We need 1,500 covers a year for a linear slide. The cover keeps falling chips and dust off a drive screw and two rails, and stays still while a ring-shaped carriage runs along it.

Take heights from the slide's mounting face and widths from its centre plane. The carriage's opening is the room you have: sides at ±51 mm, roof at height 83, floor at height 58. Inside the cover, the carriage has a deck with its top at height 76, out to ±29, and upright webs out to ±35. Nothing may touch over the whole travel.

The slide is 460 mm long. An 8 mm plate at each end carries the cover at height 79, with an M4 tapped hole on the centre plane, 4 mm in from the slide's end. The plates will be shaped to your inside. There is no support between them. Indoor use; the cover comes off for service.

One constant section, 460 mm long, suits an extrusion in 6063-T6. It is sawn, drilled and anodised, with no milling. The piece is too long for our tumbling drum, so the sawn ends are brushed.

The section is an inverted channel, 98 mm wide, with its top at height 81 and its skirts ending at height 60. That leaves 2 mm to the carriage's sides, roof and floor. The wall is 2 mm, so the underside rests on the end plates at height 79.

The skirts stiffen the span between the plates. The top is flat for 62 mm and then slopes down 6 mm to each side; a fine line marks each edge of the flat.

Two 4.5 mm holes on the centre plane take the M4 screws. With those out, the cover slides off lengthwise through the carriage.

The model, in CadQuery:

```python
"""Cover."""

import math
import cadquery as cq

LENGTH = 460
PLATE = 8  # thickness of both end plates
CLEARANCE = {3: 3.4, 4: 4.5, 5: 5.5, 6: 6.6}  # ISO 273 medium
COVER_TOP, COVER_WIDTH, COVER_FLAT = 81, 98, 62
COVER_DROP, SKIRT = 6, 60
COVER_WALL = 2
COVER_UNDER = COVER_TOP - COVER_WALL


def cover_screws():
    return [(0, z) for z in (PLATE / 2, LENGTH - PLATE / 2)]


def mirrored(half):
    return half + [(-x, h, r) for x, h, r in reversed(half)]


def cover_inside():
    """The cover's inner side, from the shoulder's foot to the flat."""
    slope = math.atan2(COVER_DROP, (COVER_WIDTH - COVER_FLAT) / 2)
    crease = COVER_FLAT / 2 - COVER_WALL * math.tan(slope / 2)
    x = COVER_WIDTH / 2 - COVER_WALL
    return [(x, COVER_UNDER - (x - crease) * math.tan(slope), 1), (crease, COVER_UNDER, 4)]


def cover_section():
    side, flat = COVER_WIDTH / 2, COVER_FLAT / 2
    return mirrored([
        *reversed(cover_inside()), (side - COVER_WALL, SKIRT, 0.8), (side, SKIRT, 0.8), (side, COVER_TOP - COVER_DROP, 3),
        (flat + 0.5, COVER_TOP, 0.4), (flat, COVER_TOP - 0.5, 0.4), (flat - 0.5, COVER_TOP, 0.4)])


def extruded(corners, length):
    """A closed outline extruded along Z, with its corners rounded."""
    body = cq.Workplane("XY").polyline([c[:2] for c in corners]).close().extrude(length)
    for radius in sorted({c[2] for c in corners}):
        spots = [cq.Vector(x, y, length / 2) for x, y, r in corners if r == radius]
        body = (
            body.edges("|Z")
            .filter(lambda e: any((e.Center() - s).Length < 1e-4 for s in spots))
            .fillet(radius)
        )
    return body


cover = extruded(cover_section(), LENGTH)
screw_holes = (
    cq.Workplane("XZ", origin=(0, COVER_TOP, 0))
    .pushPoints(cover_screws())
    .circle(CLEARANCE[4] / 2)
    .extrude(COVER_WALL)
)

result = cover.cut(screw_holes)
```
